At the bottom of an upright slide, two guide rods and a lifting cylinder stand on one cross-piece. Please design it.

Take f forward from the head's tilt axis and y from the centre plane. Rods and cylinder stand on your top face, level with that axis.
- Slide sides to join: inner faces at y ±84.
- Guide rods: 30 mm diameter, at f 82, y ±55.
- Cylinder foot: 40 mm along f by 30 mm across, centred at f 68, y 0.
- All three have an M12 thread in their end and are reached from below.

The cylinder presses down with 8.0 kN. Each rod pushes along f with up to 2.1 kN. The slide sides are welded before the rods go in, so the holes must forgive some error. It works outdoors; 150 a year.

This is a short beam, 168 mm between the slide sides, loaded in the middle. A plate serves: S355, 15 mm, laser-cut and welded in at both ends.

The thickness comes from the cylinder. With free ends, 8.0 kN at mid-span gives 336 N m. The plate is 56 mm wide there, less a 13 mm hole, so the stress is about 210 MPa. The welded ends reduce that.

Most of the plate runs from f 58 to 102, which seats both rods fully. In the middle it swells back to f 46, because the cylinder's foot reaches to f 48 and would otherwise overhang. The swell has 8 mm radii, so it starts no crack.

The three holes are 13 mm for M12 screws from below. That extra millimetre lets rods and cylinder settle parallel after welding, before they are tightened.

The part in build123d (millimetres):

```python
"""Slide foot. x is f; z = 0 is the underside, so the tilt axis is level with z = 15."""

from math import acos, sin, tan
from build123d import *

SLIDE_IN = 84
GUIDE_F = 82
GUIDE_Y = 55
FOOT_PLATE_T = 15
FINE_F = 68


def joined(arcs):
    """A face from its corners' edges in order: (start, middle, end), with no middle at a sharp corner."""
    edges = []
    for (a, middle, b), after in zip(arcs, arcs[1:] + arcs[:1]):
        if middle is not None:
            edges.append(Edge.make_three_point_arc(a, middle, b))
        if (after[0] - b).length > 1e-6:
            edges.append(Edge.make_line(b, after[0]))
    face = Face(Wire(edges))
    return face if face.normal_at().Z > 0 else -face


def rounded(*corners):
    """A polygon whose corners are (x, y) or (x, y, radius)."""
    points, arcs = [Vector(*c[:2]) for c in corners], []
    for k, (corner, p) in enumerate(zip(corners, points)):
        if len(corner) < 3:
            arcs.append((p, None, p))
            continue
        back, ahead = (points[k - 1] - p).normalized(), (points[(k + 1) % len(points)] - p).normalized()
        half, radius = acos(back.dot(ahead)) / 2, corner[2]
        arcs.append((p + back * radius / tan(half), p + (back + ahead).normalized() * radius * (1 / sin(half) - 1), p + ahead * radius / tan(half)))
    return joined(arcs)


def holes(diameter, *places):
    """Holes right through, along z or along the z of each place."""
    with Locations(*places):
        Cylinder(diameter / 2, 3000, mode=Mode.SUBTRACT)


GUIDES = [(GUIDE_F, y) for y in (-GUIDE_Y, GUIDE_Y)]

with BuildPart() as foot:
    extrude(rounded((58, -SLIDE_IN), (102, -SLIDE_IN), (102, SLIDE_IN), (58, SLIDE_IN), (58, 40, 8), (46, 22, 8), (46, -22, 8), (58, -40, 8)), FOOT_PLATE_T)
    holes(13, *GUIDES, (FINE_F, 0))

result = foot.part
```
